Swinging blades are wanted for a rotary mower that works among stones and hidden stumps: 1,200 a year, before spares.

Each rotor is a bar that turns at 3,600 rpm, with a blade pivoted under each end.
- The pivot is a hardened 20 mm bush, 120 mm from the rotor's axis. It leaves a gap 5.5 mm high for the blade.
- Nothing may ever pass outside a circle of 206 mm radius about the rotor's axis, however the blade swings.
- A 36 mm washer sits at the middle of the bar, at the blade's level. The blade should be able to fold right back past a stump.
- The blade is worn by sand. Users should get two lives out of it before it is sharpened.

Stones and sand decide the material: wear plate of 450 HB, 5 mm thick, which leaves 0.5 mm of play in the gap. It is laser cut, and only the edges are ground.

Every point lies within 85 mm of the pivot, because the tip is an arc about it. With 0.15 mm of play on the bush it reaches 205.2 mm at most, so it can't leave the 206 mm circle at any angle. Folded right back, it still misses the centre washer by 17 mm.

Both long edges are ground at 25 degrees, down to a 0.5 mm land. When one is blunt, the blade is turned over on its bush and the other leads, with its bevel then facing down.

The heel is narrowed from 56 to 36 mm, where no edge is needed. At about 0.17 kg and 156 mm from the axis, the blade pulls with 0.17 × 0.156 × 377² = 3.8 kN. Beside the 20.3 mm hole, 78 mm² carries that at 48 MPa.

The part in build123d (millimetres):

```python
"""Blade. Swings on its bush; both long edges are ground, so it cuts either way round."""

import math
from build123d import *

SIDES = (-1, 1)  # left, right
LOW = (Align.CENTER, Align.CENTER, Align.MIN)
BAR_R = 120
CUT_R = 205
BLADE_W = 56
BLADE_T = 5
BLADE_BEVEL = 25
BLADE_HEEL = 24
BLADE_PIN = 20
BLADE_L = CUT_R - BAR_R


def holes(d, points, z0, z1):
    """Holes along z."""
    with Locations(*[(x, y, z0) for x, y in points]):
        Cylinder(d / 2, z1 - z0, align=LOW, mode=Mode.SUBTRACT)


def outline(points, plane=Plane.XY):
    """A face through the points; a third number rounds that corner."""
    with BuildSketch(plane) as sketch:
        with BuildLine():
            Polyline(*[p[:2] for p in points], close=True)
        make_face()
        for p in points:
            if len(p) > 2:
                fillet(sketch.vertices().sort_by_distance((*p[:2], 0))[0], p[2])
    return sketch.sketch


BLADE_EDGE_FROM, BLADE_LAND = 28, 0.5
BLADE_RUN = (BLADE_T - BLADE_LAND) / math.tan(math.radians(BLADE_BEVEL))


def blade_blank():
    w, run = BLADE_W / 2, math.ceil(BLADE_RUN)
    with BuildPart() as part:
        extrude(outline([(-BLADE_HEEL, -w + run, 10), (BLADE_EDGE_FROM - 12, -w + run), (BLADE_EDGE_FROM, -w), (BLADE_L + 1, -w), (BLADE_L + 1, w), (BLADE_EDGE_FROM, w),
                         (BLADE_EDGE_FROM - 12, w - run), (-BLADE_HEEL, w - run, 10)]), BLADE_T, dir=(0, 0, 1))
        Cylinder(BLADE_L, BLADE_T, align=LOW, mode=Mode.INTERSECT)  # however it swings, its tip stays inside the cutting circle
        holes(BLADE_PIN + 0.3, [(0, 0)], 0, BLADE_T)
    return part.part


w = BLADE_W / 2
with BuildPart() as part:
    add(blade_blank())
    for s in SIDES:
        extrude(outline([(s * w, BLADE_LAND), (s * w, BLADE_T), (s * (w - BLADE_RUN), BLADE_T)], Plane.YZ), BLADE_L, dir=(1, 0, 0), mode=Mode.SUBTRACT)

result = part.part
```
